In a drone's battery pack, four flat cells must be kept from sliding into the circuit board that joins them, and their bare tabs from touching. Take the pack's centre line, the case's floor and the part's face toward the cells as zero: each cell is 38 mm wide and 8.8 mm high, its shoulder 6.3 mm behind; a sealed edge 1 mm thick and two tabs, 6 x 0.2 mm at ±11 mm, leave it at mid height, and each tab has a fold that stands 2.5 mm up. The board's back is 2.8 mm in front, and the case's lid holds the board from 37.7 mm up. Ribs of the case stand in that gap from 15.6 mm outward, their middle 0.85 mm off the board; they taper from 1.65 mm thick at the floor to 1 mm at their top, 31.2 mm up. A 10 g jolt drives the 200 g of cells forward with 20 N, onto foam strips 1.5 mm thick that need squeezing to 1.1 mm; the part must insulate and resist flame, and 20,000 are made a year.

The cells may be pushed only at their shoulders, since the sealed edges and tabs are weak. So the part is a plate with four bumpers that reach under the sealed edges. Each is 5.2 mm long, which leaves 1.1 mm for the foam. At 30 mm wide it spreads its 5 N share over most of the shoulder.

The bumpers are 3.2 mm high, so they fit below the sealed edges and also stand between the folds of neighbouring cells, which then can't touch. They are hollow with 1.1 mm walls, like the plate, so they don't sink in moulding.

The plate is 37.4 x 37 mm and screens the board from the cells but for eight slots, 7 x 1.2 mm, that pass the tabs. Four posts, 1.7 mm high, keep it off the board. Its outer edges stand 0.02 mm off the case's ribs at the floor and 0.35 mm at the ribs' top. Held only at its foot and by the two upper posts, 35.8 mm up, the plate would bow by about 0.9 mm under the 20 N, so it comes to lie on the ribs over their lower half. They take about 16 N; the upper posts take the other 4 N and pass it to the board 2 mm below the lid's hold. PC-ABS V0 insulates and resists flame, and injection moulding makes bumpers, slots and posts in one piece.

The part in FreeCAD (millimetres):

```python
"""Cell spacer. Screens the board from the cells but for the tabs' slots. Its hollow bumpers reach under the seals to the cells' shoulders, and keep the tabs' folds apart. Drawn lying down: y is the height over the case's floor, z = 0 is the face toward the cells, and the board is on the +z side."""

import math
import FreeCAD as App
import Part
from FreeCAD import Vector

RIB = 0.9
DRAFT = 1
PACK_WALL = 1.1
CELL = (38, 60, 8.8)
CELL_SEAL = (4, 1)
TAB_X = 11
TAB_SLOT = (7, 1)
TAB_ROOM = 2.3
PACK_BOARD_Y = -29.2
SPACER, SPACER_GAP, SPACER_POSTS = (37.4, 37, PACK_WALL), 1.7, (14.2, 7.3, 35.8)  # a wall between the cells and the board, whose parts stand 1.2 off its back
BUMPER = (30, 3.2)
BUMPER_Z = 1.8
BUMPER_GAP = 1.1
SPACER_Y = PACK_BOARD_Y + SPACER_GAP + SPACER[2]
CELL_FRONT = SPACER_Y + TAB_ROOM + CELL_SEAL[0]


def tan(degrees):
    return math.tan(math.radians(degrees))


def rounded_box(wide, high, thick, radius, x, y):
    """A plate on z = 0 with rounded corners, its middle at x, y."""
    box = Part.makeBox(wide, high, thick, Vector(x - wide / 2, y - high / 2, 0))
    return box.makeFillet(radius, [e for e in box.Edges if abs(e.CenterOfMass.z - thick / 2) < 1e-4])


def posts(places, d, tip, root, draft=DRAFT):
    """Drafted round bosses, or the holes of core pins: d across at the height tip, and wider toward root."""
    high = abs(root - tip)
    return [Part.makeCone(d / 2, d / 2 + high * tan(draft), high, Vector(x, y, tip), Vector(0, 0, root - tip)) for x, y in places]


def rib(a, b, tip, root, thick=RIB):
    """A drafted rib from a to b, so thick at the height tip."""
    a, b = Vector(a[0], a[1], 0), Vector(b[0], b[1], 0)
    along, grow = b - a, 2 * abs(root - tip) * tan(DRAFT / 2 + 0.1)
    middle, length = (a + b) * 0.5, along.Length
    along.normalize()
    across = Vector(0, 0, 1).cross(along)
    ends = []
    for z, g in ((tip, 0), (root, grow)):
        u, v = along * ((length + g) / 2), across * ((thick + g) / 2)
        c = middle + Vector(0, 0, z)
        ends.append(Part.makePolygon([c - u - v, c + u - v, c + u + v, c - u + v, c - u - v]))
    return Part.makeLoft(ends, True, True)


BUMPER_YS = [CELL[2] * k + BUMPER_Z for k in range(4)]
BUMPER_LONG = CELL_FRONT - BUMPER_GAP - SPACER_Y


def spacer_hollows(grow=0):
    """The rooms inside the spacer's bumpers, open toward the board."""
    half, wall = BUMPER[0] / 2 - SPACER[2] + grow, SPACER[2]
    return [rib((-half, y), (half, y), wall - grow - BUMPER_LONG, wall + 0.5, BUMPER[1] - 2 * (wall - grow)) for y in BUMPER_YS]


(wide, high, thick), (post_x, *post_ys) = SPACER, SPACER_POSTS
spacer = rounded_box(wide, high, thick, 1, 0, high / 2)
spacer = spacer.cut([rounded_box(TAB_SLOT[0], TAB_SLOT[1] + 0.2, thick, 0.3, side * TAB_X, CELL[2] * (k + 0.5) + 0.1) for side in (-1, 1) for k in range(4)])
spacer = spacer.fuse([rib((-BUMPER[0] / 2, y), (BUMPER[0] / 2, y), -BUMPER_LONG, thick / 2, BUMPER[1]) for y in BUMPER_YS])
spacer = spacer.makeFillet(0.4, [e for e in spacer.Edges if e.CenterOfMass.z < -BUMPER_LONG + 0.01])
spacer = spacer.cut(spacer_hollows())
spacer = spacer.fuse(posts([(side * post_x, y) for side in (-1, 1) for y in post_ys], 1.4, thick + SPACER_GAP, thick / 2))

result = spacer
Part.show(result)
```
